Job: carry the end turns of a motor coil over the end of a stator tooth and keep them off the iron. 480,000 a year. x runs outward along the tooth from the motor's axis; z from the end of the iron; mm.

- Tooth: 4.4 wide. The slot floor is at x 24. A dovetail groove in the back is 3.0 wide at x 26 and 2.55 at the rim, x 27.5.
- Coil: 0.46 wire from x 16.9 to 23.8, stacked 1.7 high at the inner end and 3.2 at the outer.
- Slot liners stand 2 out of the iron along the tooth's sides and must be backed over that height.
- At one end of the motor a circuit ring, 1 thick, rests on the twelve insulators at z 5.9. It has 2.0 notches centred at radius 25.3, in its rim.
- Frame bore: 55 round the iron and past its rear end, 54 past its front end. The same piece serves both ends. Teeth stand 30° apart.
- Front shield: its rim starts 1.5 from the iron and is 51.7 inside, narrowing to 51.1 at z 7.5.
- Winding at up to 155 °C, 325 V; soldering nearby.

Heat, solder and thin sections point to PPS with 40% glass, injection moulded.

The bridge under the wire is 4.4 mm wide like the tooth and 2.5 mm high: 2 mm of straight side behind the liner, then a 0.5 mm radius for the wire to bend round. The stacked wire therefore reaches 4.2 mm at the inner end and 5.7 mm at the outer. The cheeks stand just above it, at 4.3 and 5.9 mm, and the outer one is also the rest for the circuit ring. It is 11.6 mm wide, which leaves about 1.2 mm to the next tooth's cheek.

A dovetail lug, 2.5 mm deep with 0.03 mm of play at each side, enters the groove and keeps the piece on the tooth. The lug and the foot above it end at radius 26.7 mm, 0.8 mm short of the frame at the rear and 0.3 mm at the front. The front needs that much: each flank of the groove closes in by only 0.15 mm per mm, so the lug can slide 0.03 / 0.15 = 0.2 mm outward before it wedges. That still leaves 0.1 mm, where a foot that ended at 26.9 mm would catch the 54 mm bore by 0.1 mm. A 1.9 mm half-round peg fits the ring's notch and rises 0.6 mm past the ring.

The part in build123d (millimetres):

```python
"""Tooth insulator. Lies on the end of the tooth along x: a bridge for the wire between two cheeks, a lug in the dovetail, and a peg for the connection ring."""

from build123d import *

CORE_DRAFT = 3
FIT = 0.03  # play of the lug in its groove, at each side
STATOR_D = 55
SHRINK_FIT = 0.09
TOOTH = 4.4
SLOT_FLOOR = 24
DOVETAIL_AT, DOVETAIL_FLOOR, DOVETAIL_NECK = 26, 3, 2.55  # behind the tooth, where the yoke carries least flux
LINER_LAP = 2
COIL_START = 16.9
WIRE_BEND = 0.5
BRIDGE = LINER_LAP + WIRE_BEND
INNER_CHEEK, INNER_CHEEK_H, CHEEK_R, CHEEK_W, CHEEK_H = 16, 4.3, 25.4, 11.6, 5.9
FOOT_R, FOOT_W, FOOT_H, FOOT_LUG = 26.7, 5, 1.2, 2.5  # clears the frame's 54 bore even when the lug has slid 0.2 outward
PEG_AT, PEG_D, PEG_H = 25.3, 1.9, 1.6


def dovetail(play=0.0):
    floor, neck, rim = DOVETAIL_FLOOR / 2 - play, DOVETAIL_NECK / 2 - play, STATOR_D / 2 + SHRINK_FIT
    with BuildSketch() as groove:
        Polygon((DOVETAIL_AT + play, -floor), (rim, -neck), (rim, neck), (DOVETAIL_AT + play, floor), align=None)
        fillet(groove.vertices().group_by(Axis.X)[0], 0.3)
    return groove.sketch


with BuildPart() as part:
    with BuildSketch(Plane.YZ.offset(COIL_START - 0.4)) as bridge:
        Rectangle(TOOTH, BRIDGE, align=(Align.CENTER, Align.MIN))
        fillet(bridge.vertices().group_by(Axis.Y)[-1], WIRE_BEND)
    extrude(amount=SLOT_FLOOR - COIL_START + 0.8)
    with BuildSketch(), Locations((INNER_CHEEK, 0)):
        Rectangle(COIL_START - INNER_CHEEK, TOOTH, align=(Align.MIN, Align.CENTER))
    extrude(amount=INNER_CHEEK_H, taper=0.6)
    for radius, width, height in ((CHEEK_R, CHEEK_W, CHEEK_H), (FOOT_R, FOOT_W, FOOT_H)):
        with BuildSketch():
            Circle(radius)
            with Locations((SLOT_FLOOR, 0)):
                Rectangle(radius, width, align=(Align.MIN, Align.CENTER), mode=Mode.INTERSECT)
        extrude(amount=height, taper=0.6)
    with BuildSketch():
        add(dovetail(FIT))
        Circle(FOOT_R, mode=Mode.INTERSECT)
    extrude(amount=-FOOT_LUG)
    with BuildSketch(Plane.XY.offset(CHEEK_H)):
        Circle(PEG_AT)
        with Locations((PEG_AT, 0)):
            Circle(PEG_D / 2, mode=Mode.INTERSECT)
    extrude(amount=PEG_H, taper=CORE_DRAFT)

result = part.part
```
